At the bottom of a hand pump's stroke the piston needs a soft landing inside a steel barrel of 35 mm bore. The part rests on a plastic ring, 26 mm inside and 32.7 mm outside, whose top is the datum; the barrel floor lies 2.5 mm below it, with a 4 mm air port centred 9 mm off the axis that must stay open. A flat steel washer of 33.6 mm comes down with up to 600 N, and below it a nut 11.6 mm across its corners and a stud reach down 8.9 mm and must never touch the floor; the barrel is greased, works from −10 to +40 °C, and 100,000 are needed a year.

The landing needs a thick elastic ring with an open middle. I cut it from extruded NBR tube, which stands the grease and needs no mould.

- **Outside 35.5 mm.** It is 0.5 mm over the bore, so it stays put without a fastener.
- **Bore 22.5 mm.** Pressing the ring in narrows this to about 21.7 mm, which just overlaps the port's far edge, 9 + 2 = 11 mm from the axis. The ring sits 2.5 mm above the port, so the air still gets through. The nut passes easily.
- **Thickness 14 mm.** At first touch the stud is 14 + 2.5 − 8.9 = 7.6 mm above the floor. That is the room for the rubber to compress.

The smallest bearing area is the plastic ring below, 309 mm², so 600 N gives 1.9 MPa. I expect 2.4 to 3.6 mm of compression there, to be tested.

The model, in OpenSCAD:

```openscad
// Foot bumper.

$fn = 96;

bumper_d = 35.5;  // ends the downstroke
bumper_bore = 22.5;
bumper_t = 14;

eps = 0.01;

difference() {
    cylinder(d = bumper_d, h = bumper_t);
    translate([0, 0, -eps])
        cylinder(d = bumper_bore, h = bumper_t + 2 * eps);
}
```
